Where a 4.5 mm round cable enters a metal gearbox, this piece must seal the opening to IP54, take hand tugs on the cable, and turn it by 73 degrees, so that it leaves rearward along the housing. The wall is 2 mm thick and curved to a 20 mm outer radius; the cable crosses it 5.6 mm behind the joint face, in a U-shaped notch 7.6 mm wide that opens to that face with 3 degrees of flare a side. Ahead of the joint come a gasket squeezed to 0.4 mm and a plate whose 2.6 mm rim surrounds a recess 3 mm deep. The piece may stand 18 mm out of the wall and reach 8 mm in; 20,000 a year.

Moulded straight over the cable, soft TPE grips the jacket along the whole piece, with no clamp to fit at the bench.

In the notch it is 8 mm wide against 7.6 mm, and that squeeze seals it; its flat foot lies on the gasket. A 1.3 mm flange covers the notch outside. Inside, a block 12.4 mm wide and 3.2 mm thick cannot pull through the notch, and a 2.9 mm toe hooks behind the plate's rim, so a tug is taken on both sides of the joint.

Outside, the cable bends at a 5.5 mm radius within a 9 mm body, which fixes the bend and keeps the piece under 15 mm from the wall. The leg tapers to 7 mm, and four grooves at 2 mm pitch soften its end, so the cable flexes over a length and not at one edge. How hard a tug it stands is to be tested.

The part in CadQuery (millimetres):

```python
"""Strain relief. The cable leaves along x from the outer skin of the notched wall, at x = 0; z = 0 is the cable's axis there, and the joint face lies ahead at z = 5.6. Flange and anchor stand either side of the wall with up to 0.3 of play, the flat foot lies on the gasket, and the toe reaches into the plate."""

import math
import cadquery as cq

CASE_R = 20
COVER_AT = 13.5
COVER_DEPTH = 13.6
COVER_WALL = 2
CABLE_D = 4.5
RELIEF_AT = 21.5
RELIEF_D, RELIEF_TIP_D, RELIEF_STAND, RELIEF_BEND_R, RELIEF_TILT, RELIEF_L = 9, 7, 5.8, 5.5, 17, 19
RELIEF_FLANGE_W, RELIEF_FLANGE_T = 10.4, 1.3
ANCHOR_W, ANCHOR_T, ANCHOR_TOP = 12.4, 3.2, 5.4  # the block inside the wall that takes the cable's pull
TOE_L, TOE_R = 2.9, 16.9  # its toe hooks behind the plate's rim
RELIEF_GROOVES, RELIEF_GROOVE_PITCH, RELIEF_GROOVE_R = 4, 2, 0.55
NOTCH_W, NOTCH_DRAFT, NOTCH_SQUEEZE = 7.6, 3, 0.4
RELIEF_FOOT = COVER_AT + COVER_DEPTH - RELIEF_AT


def polar(r, angle, x=0):
    return x + r * math.cos(math.radians(angle)), r * math.sin(math.radians(angle))


def slope(angle):
    return math.tan(math.radians(angle))


def turned(*profile):
    """A solid of revolution about z through the points (radius, z)."""
    return cq.Workplane("XZ").polyline(profile).close().revolve(360, (0, 0, 0), (0, 1, 0))


def notch_outline(width, foot):
    """A U across the cable's axis, open toward the gasket."""
    x, y = polar(width / 2, -NOTCH_DRAFT)
    spread = x + (foot - y) * slope(NOTCH_DRAFT)
    return (
        cq.Workplane("YZ")
        .moveTo(-x, y)
        .threePointArc((0, -width / 2), (x, y))
        .lineTo(spread, foot)
        .lineTo(-spread, foot)
        .close()
    )


RELIEF_LEG = cq.Vector(math.sin(math.radians(RELIEF_TILT)), 0, -math.cos(math.radians(RELIEF_TILT)))
RELIEF_KNEE = cq.Vector(RELIEF_STAND, 0, 0)
RELIEF_LEAD = RELIEF_BEND_R * slope((90 - RELIEF_TILT) / 2)  # from the knee's corner to each end of its bend


def round_the_knee(d, start, end):
    """A round section that runs from x = start round the knee, and down the leg as far as end."""
    bend = RELIEF_KNEE + RELIEF_LEG * RELIEF_LEAD
    path = (
        cq.Workplane("XZ")
        .moveTo(start, 0)
        .lineTo(RELIEF_STAND - RELIEF_LEAD, 0)
        .tangentArcPoint((bend.x, bend.z), relative=False)
    )
    if end > RELIEF_LEAD:
        tip = RELIEF_KNEE + RELIEF_LEG * end
        path = path.lineTo(tip.x, tip.z)
    return cq.Workplane("YZ", origin=(start, 0, 0)).circle(d / 2).sweep(path)


def cable_end():
    """The length of cable that the strain relief is moulded over."""
    return round_the_knee(CABLE_D, -2 * RELIEF_D, RELIEF_L + RELIEF_D)


wall_inside = CASE_R - COVER_WALL - 0.3
relief = (
    notch_outline(ANCHOR_W, RELIEF_FOOT + TOE_L)
    .extrude(wall_inside - ANCHOR_T - CASE_R)
    .intersect(
        turned(
            (0, -ANCHOR_TOP),
            (wall_inside, -ANCHOR_TOP),
            (wall_inside, RELIEF_FOOT),
            (TOE_R, RELIEF_FOOT),
            (TOE_R, RELIEF_FOOT + TOE_L),
            (0, RELIEF_FOOT + TOE_L),
        ).translate((-CASE_R, 0, 0))
    )
)
for width, inner, outer in (
    (NOTCH_W + NOTCH_SQUEEZE, wall_inside, CASE_R),
    (RELIEF_FLANGE_W, CASE_R, CASE_R + RELIEF_FLANGE_T),
):
    case_axis = cq.Workplane("XY", origin=(-CASE_R, 0, 0))
    relief = relief.union(
        notch_outline(width, RELIEF_FOOT)
        .extrude(RELIEF_D, both=True)
        .intersect(case_axis.cylinder(CASE_R, outer))
        .cut(case_axis.cylinder(CASE_R, inner))
    )
relief = relief.union(round_the_knee(RELIEF_D, 0.1, RELIEF_LEAD))

leg = turned(
    (0, RELIEF_LEAD),
    (RELIEF_D / 2, RELIEF_LEAD),
    (RELIEF_TIP_D / 2, RELIEF_L - 0.4),
    (RELIEF_TIP_D / 2 - 0.4, RELIEF_L),
    (0, RELIEF_L),
)
for back in (RELIEF_GROOVE_PITCH * (k + 1) for k in range(RELIEF_GROOVES)):
    groove_at = (RELIEF_TIP_D + (RELIEF_D - RELIEF_TIP_D) * back / (RELIEF_L - RELIEF_LEAD)) / 2 + 0.1
    leg = leg.cut(
        cq.Workplane("XZ")
        .moveTo(groove_at, RELIEF_L - back)
        .circle(RELIEF_GROOVE_R)
        .revolve(360, (0, 0, 0), (0, 1, 0))
    )
leg_plane = cq.Plane(origin=RELIEF_KNEE, xDir=(0, 1, 0), normal=RELIEF_LEG)
relief = relief.union(cq.Workplane(obj=leg.val().moved(leg_plane.location)))

result = relief.cut(cable_end())
```
